A silicone tube in a pool cleaner is pushed over a rigid pipe, and something must keep it there while it pulses a few times a second under 0.3 bar of suction.

The silicone end is 34.8 mm outside, with a groove 5.4 mm wide between two beads of 36.4 mm. Its bore is 29.3 mm when free; the pipe is 30 mm. Your part sits in the groove and is fitted before the pipe goes in, so the rubber can still give way. Once the pipe is home, the rubber under it should be squeezed by 10 to 20%, no more, since the pipe is pushed in by hand.

The joined pieces are later drawn through a 41 mm bore. Chlorinated water, 10 to 35 °C. We need 30,000 a year.

A closed rigid ring is enough, since the soft bead gives way while the pipe is still out. Nothing has to be tightened.

The squeeze sets the bore. Free rubber is 2.75 mm thick (17.4 less 14.65 mm radius). With a 34.7 mm bore round a 30 mm pipe, 2.35 mm remain, a squeeze of 15%. The ring is 5 mm wide, which leaves 0.2 mm a side in the groove, and 39 mm outside, so it passes the 41 mm bore with 1 mm a side.

Acetal is stiff, takes up little water and moulds accurately. The mould parts at the ring's middle, where it is widest outside and narrowest inside, so both halves draw freely. Chamfers of 0.5 mm at both ends of the bore help it over the bead, and it can go on either way round.

The part in CadQuery (millimetres):

```python
"""Retaining ring."""

import cadquery as cq

LEAD = 0.5  # lead-in chamfers
DIA_COLLAR_R = 17.4
RING_SQUEEZE = 0.05
RING_W = 5
RING_R = 19.5

grip = DIA_COLLAR_R - RING_SQUEEZE
ring = (
    cq.Workplane("XZ")
    .polyline([
        (grip + LEAD, 0),
        (RING_R - 0.1, 0),
        (RING_R, RING_W / 2),
        (RING_R - 0.1, RING_W),
        (grip + LEAD, RING_W),
        (grip + 0.05, RING_W - LEAD),
        (grip, RING_W / 2),
        (grip + 0.05, LEAD),
    ])
    .close()
    .revolve(360, (0, 0, 0), (0, 1, 0))
)

result = ring
```
